- One side of the square ring that carries a vacuum lifter's arms. It also stores vacuum: at least 0.5 L, airtight, at up to 85 kPa below the air outside.
- Datum: the ring's centre, and the floor that the ring stands on.
- At each end it meets the flat flank of a 55 mm square arm socket. The sockets run out from the centre at 45 degrees to this side, stand on the same floor, and are welded all round to it.
- Room: 142.5 to 205 mm out from the centre.
- A vacuum fitting's boss, 18.5 mm in diameter, is welded on top, 160 mm out and 85 mm along from the middle, clockwise as seen from above. Air passes through it.
- Each socket may bring in the pull of a cup: 1.96 kN, 742 mm from the centre.
- 300 a year.

A closed tube can be frame and tank at once, because the sockets' flanks shut its ends. It is sawn from 60 x 50 x 3 mm S355 tube, with a 45-degree mitre at each end, and is 328 mm long on its outer side. A closed section also resists the twist that the arms bring in.

The mean length of 268 mm and an inside of 54 x 44 mm give 0.63 L.

The 60 mm width fits the room between 142.5 and 205 mm. The 50 mm height stops 5 mm below the sockets' tops, which leaves a ledge for the weld along the upper edge.

Vacuum hardly loads the wall: 0.085 x 54² / (2 x 3²) = 14 MPa.

One 8 mm hole under the boss is the only opening. It lies 13 mm inward of the tube's middle, where the 18.5 mm boss still sits wholly on the flat and can be welded tight.

The model, in CadQuery:

```python
"""Red reserve tube.

The origin is the middle of the tube, 173 mm out from the ring's centre and 25 mm above the floor.
x runs along the tube, clockwise as seen from above, y outward and z up.
"""

import math
import cadquery as cq

SOCKET = 55
TUBE_W, TUBE_H, TUBE_WALL, TUBE_IN = 60, 50, 3, 143
TUBE_MID = TUBE_IN + TUBE_W / 2
TUBE_HALF = TUBE_MID - SOCKET / math.sqrt(2)  # half its length, between the mitres
RED_PORT = (85, -13)  # along and outward from the tube's middle
RESERVE_HOLE = 8
BEAM_WALL = 5


def tube_corner(wall):
    """Outer corner radius: twice the wall for cold-formed tube to EN 10219, as here; 1.5 times for hot-finished tube to EN 10210, which has the 5 mm wall."""
    return (1.5 if wall == BEAM_WALL else 2) * wall


def box_section(length, w, h, wall):
    outer = cq.Workplane("XY").box(length, w, h).edges("|X").fillet(tube_corner(wall))
    inner = (
        cq.Workplane("XY")
        .box(length, w - 2 * wall, h - 2 * wall)
        .edges("|X")
        .fillet(tube_corner(wall) - wall)
    )
    return outer.cut(inner)


def mitred_tube(w, h, wall, start, end, start_mitre=0, end_mitre=0):
    """Hollow section along x, w along y and h along z; a mitre moves its cut along x as y grows."""
    start_shift = w * math.tan(math.radians(start_mitre))
    end_shift = w * math.tan(math.radians(end_mitre))
    outline = (
        cq.Workplane("XY")
        .polyline([
            (start - start_shift, -w),
            (end - end_shift, -w),
            (end + end_shift, w),
            (start + start_shift, w),
        ])
        .close()
        .extrude(h, both=True)
    )
    return (
        box_section(end - start + 2 * w, w, h, wall)
        .translate(((start + end) / 2, 0, 0))
        .intersect(outline)
    )


def frame_tube(d, *holes):
    drills = (
        cq.Workplane("XY", origin=(0, 0, TUBE_H / 2))
        .pushPoints(holes)
        .circle(d / 2)
        .extrude(-2 * TUBE_WALL)
    )
    return mitred_tube(TUBE_W, TUBE_H, TUBE_WALL, -TUBE_HALF, TUBE_HALF, -45, 45).cut(drills)


result = frame_tube(RESERVE_HOLE, RED_PORT)
```
